A copper contact bridge at battery voltage, 24 V, rides on a metal pin that is connected to ground. This part centres the bridge on the pin, insulates it, and passes on the force of the contact spring. Measure from the bridge's spring-side face, positive away from the spring.
- Bridge: 3 mm thick, with an 8.0 mm hole.
- Pin: 5.0 mm; the part slides 1.5 mm along it at every start.
- Contact spring: 8.4 mm outside, 6.2 mm inside, seated at −1.5 mm; 27 to 46 N.
- Insulating washer on the far face: 5.2 mm bore, with a recess 8.0 mm across and 0.8 mm deep facing the bridge.
- The spring side works at the mouth of a grounded 13 mm recess.
- The bridge reaches about 120 °C, and contact dust settles nearby.
- 50,000 a year, at low cost.

Heat and a steady spring load rule out a soft plastic, so the bush is phenolic, compression moulded in one piece with no undercuts. The flange is 11.4 mm across and 1.5 mm thick. It spreads the spring's 46 N over about 52 mm² of bridge, under 1 MPa, and is narrower than the 13 mm recess whose mouth it faces.

The neck is 7.8 mm where it enters the bridge and 3.6 mm long. It therefore passes right through the copper and 0.6 mm into the washer's recess. Without that overlap there would be a straight open joint from live bridge to grounded pin, where contact dust could settle.

Neck and bore both have 1° of draft in the same direction. The bore is 5.2 mm at the neck's end and opens to 5.4 mm at the flange. That keeps the neck's wall at about 1.2 mm all along, and leaves at least 0.2 mm of play for sliding.

The model, in CadQuery:

```python
"""Bridge bush."""

import math
import cadquery as cq

PLAY = 0.2  # on the diameter of moulded and punched pieces
CAP_DRAFT = 1
BRIDGE_T = 3
BUSH_D = 7.8
BUSH_FLANGE_D = 11.4
BUSH_FLANGE_T = 1.5
BUSH_LAP = 0.6  # the bush's neck passes the bridge and enters the insulating washer
BUSH_NECK = BRIDGE_T + BUSH_LAP
PIN_D = 5
BUSH_BORE = PIN_D + PLAY


def lean(height, angle):
    return height * math.tan(math.radians(angle))


bush = (
    cq.Workplane("XZ")
    .polyline(
        [
            (BUSH_BORE / 2 + lean(BUSH_NECK + BUSH_FLANGE_T, CAP_DRAFT), -BUSH_FLANGE_T),
            (BUSH_FLANGE_D / 2, -BUSH_FLANGE_T),
            (BUSH_FLANGE_D / 2, 0),
            (BUSH_D / 2, 0),
            (BUSH_D / 2 - lean(BUSH_NECK, CAP_DRAFT), BUSH_NECK),
            (BUSH_BORE / 2, BUSH_NECK),
        ]
    )
    .close()
    .revolve(360, (0, 0, 0), (0, 1, 0))
)

result = bush
```
